The loading bay of a palletizing machine has two side walls and an open end, through which loads leave. Nothing may join the walls higher up there, so one member must hold them at the foot.
- The end posts' inner faces stand 1,800 mm apart.
- Measured along the line from where the walls begin, a lift deck comes down as far as 2,146 mm, and the walls end at 2,280 mm.
- Two floor rails run under the member, with their tops 20 mm above the floor; it is joined to them too.
- Each wall carries 11.3 kN, which acts 70 mm inside its post's centre and tips the wall inward.
- Number a year: 30.

The walls' loads stand inside their posts, so the tie works in bending: 11.3 kN x 0.07 m = 791 N m along its whole length.

A rectangular tube of 100 x 50 x 3 mm, laid flat, has a section modulus of 14.4 cm³ about its weak axis and sees 55 MPa. Laid flat it stays low in the open end, and its width gives each post a long weld. It still fits between deck and wall end: placed from 2,174 to 2,274 mm, it leaves 28 mm to the deck.

The tube is sawn square to 1,800 mm, so its ends set the distance between the walls. It rests on the floor rails and is welded to them and to the posts. S235 suits the stress, and it is painted with the frame.

The model, in FreeCAD:

```python
"""Bay tie, drawn about its own middle: X runs along the line, Y from wall to wall, Z up.

In the bay its middle stands 2,224 mm along the line and 45 mm above the floor.
"""

import FreeCAD as App
import Part
from FreeCAD import Vector

HALF_W = 1040
LIGHT_WALL = 3
BAY_WALL = 140
BAY_INNER = HALF_W - BAY_WALL


def box_tube(x, y, z, wall):
    """A hollow section along Y, about the origin."""
    outer = Part.makeBox(x, y, z, Vector(-x / 2, -y / 2, -z / 2))
    corners = [e for e in outer.Edges if abs(e.Length - y) < 1e-6]
    outer = outer.makeFillet(wall, corners)
    inner = Part.makeBox(x - 2 * wall, y, z - 2 * wall, Vector(-x / 2 + wall, -y / 2, -z / 2 + wall))
    return outer.cut(inner)


result = box_tube(100, 2 * BAY_INNER, 50, LIGHT_WALL)
Part.show(result)
```
